A sheet-steel guard surrounds the big gear of a press. Three of these parts hold it out from the frame, at different angles round the gear's shaft.

Radii are from the shaft's axis, and distances outward from the frame's flat face.
- Frame: two M12 threads for each part, at radii of 275 and 325 mm. A bearing housing fills everything inside 240 mm.
- Guard: a curved band of 2 mm sheet, inner radius 693 mm. M10 bolts come in through it at 175 and 255 mm outward, and can be reached only from outside.
- Gear: tip radius 655 mm, from 170 to 290 mm outward. It turns all day, so keep 15 mm clear.
- The guard weighs about 70 kg, shared by three.
- Painted. 120 a year.

The part has to run out along the frame's face and then turn outward beneath the guard's band. A flat bar with one right-angle bend does both. I laser-cut it from 10 mm mild steel, 50 mm wide, and bend it with a 12 mm inner radius.

The foot has two 13.5 mm holes for the M12 bolts. It stops at a radius of 255 mm, clear of the housing. The leg lies at 682.5 to 692.5 mm, which leaves 27 mm to the gear's teeth. Under the curved band it leaves 0.5 mm along the middle of the bar, but only 0.05 mm at the bar's edges, which paint can fill. The foot's holes let the part be set up to 0.75 mm further in before the M12 bolts are tightened. The leg is 275 mm long, 20 mm beyond the last bolt.

Nobody can hold a nut inside the guard, so the leg itself is tapped M10.

A third of the guard is about 230 N. Acting across the flat, 215 mm out, it makes about 80 MPa at the outer bolt hole, where the foot is weakest.

CAD program (OpenSCAD, mm):

```openscad
// Gear stay. The foot lies on the frame's face at z = 0, and z points outward.
// x = 0 is the middle of the leg, at a radius of 687.5, and x points at the shaft.
// PLATE_IN, CHEEK_OUT (the frame's face) and GEAR_STAY_XS are measured from the middle of the press.

$fn = 96;

CLEAR_12 = 13.5;
PLATE_IN = 305;
PLATE_T = 55;
WALL_T = 25;
PLATE_OUT = PLATE_IN + PLATE_T;
CHEEK_OUT = PLATE_OUT + WALL_T;
SHEET = 2;
STAY_W = 50;
STAY_T = 10;
STAY_BEND = 12;
STAY_TIP = 20;
STAY_SAG = 0.5;
GEAR_GUARD_R = 695;
GEAR_STAY_RS = [275, 325];
GEAR_STAY_XS = [560, 640];
GEAR_STAY_R = GEAR_GUARD_R - SHEET - STAY_SAG - STAY_T / 2;
eps = 0.01;

bolts = [for (r = GEAR_STAY_RS) GEAR_STAY_R - r];
threads = [for (x = GEAR_STAY_XS) x - CHEEK_OUT];

t = STAY_T / 2;
foot = max(bolts) + STAY_TIP;
long = max(threads) + STAY_TIP;

// Points of a quarter turn about a centre, from angle a0 to a1.
function arc(centre, r, a0, a1, n = $fn / 4) =
    [for (i = [0 : n]) let (a = a0 + (a1 - a0) * i / n) centre + r * [cos(a), sin(a)]];

// The bent bar, seen from the front.
module profile() {
    bend = [t + STAY_BEND, STAY_T + STAY_BEND];
    polygon(concat(
        [[foot, 0], [foot, STAY_T]],
        arc(bend, STAY_BEND, 270, 180),
        [[t, long], [-t, long]],
        arc(bend, STAY_BEND + STAY_T, 180, 270)
    ));
}

// A hole down from the origin, open at both ends.
module drill(d, depth) {
    translate([0, 0, -depth - eps])
        cylinder(d = d, h = depth + 2 * eps);
}

difference() {
    rotate([90, 0, 0])
        linear_extrude(STAY_W, center = true)
            profile();

    for (x = bolts)
        translate([x, 0, STAY_T])
            drill(CLEAR_12, STAY_T);

    for (z = threads)
        translate([t, 0, z])
            rotate([0, 90, 0])
                drill(10, STAY_T);
}
```
